- Seals the round cover under the base of an industrial robot against dust and splashes, IP54.
- The base has a Ø180 opening. Round it runs a flat step of Ø194, 1 mm deeper than the face on which the cover seats.
- The cover is a flat aluminium plate 2 mm thick. Six M4 screws on Ø202 pull it metal to metal onto its seat, so the gap left for the seal is always 1 mm.
- The seal is fitted from below, overhead, before the cover goes on, and must stay up by itself.
- No pressure and no movement; the cover is seldom opened.
- 300 a year.

The gap is fixed at 1 mm, so the seal only has to be soft enough not to bow a 2 mm plate between its screws. Closed-cell EPDM foam does that and takes up no water. At 1.5 mm free thickness it is squeezed by a third.

The ring is Ø193.4 outside, which leaves 0.3 mm all round in the step, and Ø180 inside, flush with the opening. That gives a sealing band 6.7 mm wide. The screws stand outside it, so it needs no holes, and no screw makes a leak path.

The foam is self-adhesive, so it stays in the step while the cover is lifted into place. It is laser cut from sheet; a plain ring at 300 a year needs no die.

The model, in CadQuery:

```python
"""Bottom gasket."""

import cadquery as cq

GASKET = 1.5
BOTTOM_OPENING = 180
BOTTOM_STEP = 194

result = (
    cq.Workplane("XY")
    .circle((BOTTOM_STEP - 0.6) / 2)
    .circle(BOTTOM_OPENING / 2)
    .extrude(GASKET)
)
```
